The right wheel arm of a floor robot turns on a round sleeve, which lies in seats that open downward. Your part closes them from below, so that the arm stays in when someone picks the robot up.

Datum: floor under the wheel axle, y toward the back, right side at −x. The sleeve's axis is at y −54.85, z 31. It is 31.2 mm across at x −97 and 32.0 at x −133, and moulded in nylon 6 with 30% glass. The seats are at x −98 to −100.4 and −128 to −130.4. The chassis underside is at z 26.5, with screw holes for 2.9 mm screws at (−102, −78.5), (−112, −78.5) and (−103, −31).

The arm weighs 0.18 kg and swings 28.4°; a spring pulls it rearward with up to 13 N. The tyre passes 20 mm from the sleeve's axis, and a cover lies below at z 12.4. It will be dusty, and nobody will oil it. 100,000 a year.

On the floor the tyre pushes the sleeve up into its seats, so this piece works mainly when the robot is lifted: 1.8 N of arm, plus what the spring adds. Stiffness is therefore easy to get, and dry sliding matters more. Acetal runs on the arm's sleeve without oil. The glass in the sleeve can scratch it, but the load is light.

The shape is a shallow trough, 36 mm long, so that it lies under both seats. It is tapered like the sleeve and leaves 0.15 mm of radial play. Its wall is just under 2 mm. That keeps 0.5 mm above the cover and nearly 2 mm to the passing tyre; a much thicker wall would touch the cover.

Flat 2.4 mm ears lie against the chassis and take the three screws. The front ear is 19.5 mm wide and holds two of them; the rear one is cut to 12 mm. The trough opens upward with no undercut, so a plain two-part injection mould makes it.

The model, in CadQuery:

```python
"""Right cradle."""

import math
import cadquery as cq

WALL = 2.4
RIB_DRAFT = 0.6
CLEAR = 3.3
FLOOR = 26.5
CASE_WALL = 2.0
MOTOR_D = 27.7
PIVOT = (-54.85, 31.0)
ARM_X = 141.5
CRADLE_SCREWS = [(102, -78.5), (112, -78.5), (103, -31)]


def slope(degrees):
    return math.tan(math.radians(degrees))


def plate(x0, x1, y0, y1, z0, z1, r):
    """A straight extrusion."""
    return (
        cq.Workplane("XY", origin=((x0 + x1) / 2, (y0 + y1) / 2, z0))
        .rect(x1 - x0, y1 - y0)
        .extrude(z1 - z0)
        .edges("|Z")
        .fillet(r)
    )


def block(x0, x1, y0, y1, z0, z1):
    return cq.Workplane("XY", origin=(x0, y0, z0)).box(x1 - x0, y1 - y0, z1 - z0, centered=False)


SLEEVE_R = MOTOR_D / 2 + 2.2


def sleeve_r(x):
    return SLEEVE_R - (ARM_X - CASE_WALL - x) * slope(RIB_DRAFT)


def shell(inset, x0, x1):
    return (
        cq.Workplane("XY", origin=(0, *PIVOT))
        .polyline([(x0, 0), (x0, sleeve_r(x0) + inset), (x1, sleeve_r(x1) + inset), (x1, 0)])
        .close()
        .revolve(360, (0, 0, 0), (1, 0, 0))
    )


def make_left_cradle():
    y = PIVOT[0]
    holes = cq.Workplane("XY", origin=(0, 0, 20)).pushPoints(CRADLE_SCREWS).circle(CLEAR / 2).extrude(10)
    return (
        shell(2.1, 97, 133)
        .union(plate(97, 116.5, y - 28.5, y, FLOOR - WALL, FLOOR, 3))
        .union(plate(97, 109, y, y + 28.5, FLOOR - WALL, FLOOR, 3))
        .cut(shell(0.15, 95, 135))
        .cut(block(90, 140, -90, -20, FLOOR, 60))
        .cut(holes)
    )


part = make_left_cradle()

result = part.mirror("YZ")
```
